- Lifts a parcel tray from a shaft at its edge; 6,000 a year.
- Datum: shaft axis, y toward the tray's middle, z up, tray level.
- Shaft: 12 mm with a 4 x 4 x 10 key, on the shaft's +y side when the tray is level. The arm has 10 mm of its length.
- The tray's plate lies on the arm at z 24. M5 screws come down through it at y 86 and 161 and reach 8 mm below it.
- The arm works through a slot in a plastic roof, z 18 to 21. The slot is 13 mm wide, from y -5 to 174.
- Each robot has two arms. Under one of them lies a round gearbox, 42 mm across, its axis parallel to the shaft at y 67, z -11. Its top, at z 10, is 1.4 mm from the level arm.
- Movement: 0 to 45°, the tray's far side rising.
- Worst load: 175 N down at y 143, at every stroke.

The key decides the alloy. The shaft sees 175 x 0.143 = 25 N m, about 3.8 kN on some 15 mm² of key flank, or 250 MPa. That is close to the yield of 6061, so the arm is 7075.

A flat profile cut from 10 mm plate needs no tool and leaves 1.5 mm each side in the slot. The bore is finished and broached afterwards, and the M5 threads are tapped into the top edge.

The hub has a radius of 11 mm and stays under the roof. From there the arm climbs at 45°, so that this edge stands upright when the tray is tipped and clears the slot's end by about 2 mm. The beam tapers to 10 mm deep at its tip. At the first screw it is 12.1 deep with 5 mm of width left: 175 x 57/122 mm³ = 82 MPa.

CAD program (CadQuery, mm):

```python
"""Tray arm. X here is the brief's y and Y is its z; Z runs along the shaft, from one face of the arm.

PIVOT, TRAY_SCREW_Y, TRAY_RIB_Z and BED_Z are measured from the robot's middle, on the floor.
"""

import cadquery as cq

LEAD_IN = 0.5
KEY_PLAY = 0.03
TRAY_SCREW_Y = (-57, 18)
TRAY_RIB_Z = 125
BED_T = 4
BED_Z = TRAY_RIB_Z - BED_T
KEYS = {10: (3, 1.8, 1.4), 12: (4, 2.5, 1.8)}
PIVOT = (-143, 97)
PLATE_T = 10
SHAFT_D = 12
HUB_R = 11
ARM = [(0, HUB_R - 0.5, 0), (8, 12, 6), (20, BED_Z - PIVOT[1], 8), (170, BED_Z - PIVOT[1], 2), (170, 14, 4), (52, 11, 20), (6, -9, 0)]  # y, z, radius


def rounded_plate(corners, thickness):
    """A plate with a closed outline through (u, v, radius)."""
    plate = cq.Workplane("XY").polyline([c[:2] for c in corners]).close().extrude(thickness)
    for u, v, radius in corners:
        if radius:
            corner = cq.selectors.NearestToPointSelector((u, v, thickness / 2))
            plate = plate.edges("|Z").edges(corner).fillet(radius)
    return plate


def turned(points):
    """A round piece through (diameter, z), revolved about Z."""
    return (
        cq.Workplane("XZ")
        .polyline([(d / 2, z) for d, z in points])
        .close()
        .revolve(360, (0, 0, 0), (0, 1, 0))
    )


def reamed(d, length):
    """A bore with a lead-in at both ends."""
    mouth = d + 2 * LEAD_IN
    return turned([(0, 0), (mouth, 0), (d, LEAD_IN), (d, length - LEAD_IN), (mouth, length), (0, length)])


def keyed_bore(d, length):
    width, _, deep = KEYS[d]
    keyway = cq.Workplane("XY").box(d / 2 + deep, width + KEY_PLAY, length, centered=(False, True, False))
    return reamed(d, length).union(keyway)


def arm_blank():
    hub = cq.Workplane("XY").circle(HUB_R).extrude(PLATE_T)
    return rounded_plate(ARM, PLATE_T).union(hub)


tray_screws = (
    cq.Workplane("XZ", origin=(0, BED_Z - PIVOT[1], PLATE_T / 2))
    .pushPoints([(y - PIVOT[0], 0) for y in TRAY_SCREW_Y])
    .circle(5 / 2)
    .extrude(BED_Z - PIVOT[1])
)

result = arm_blank().cut(keyed_bore(SHAFT_D, PLATE_T)).cut(tray_screws)
```
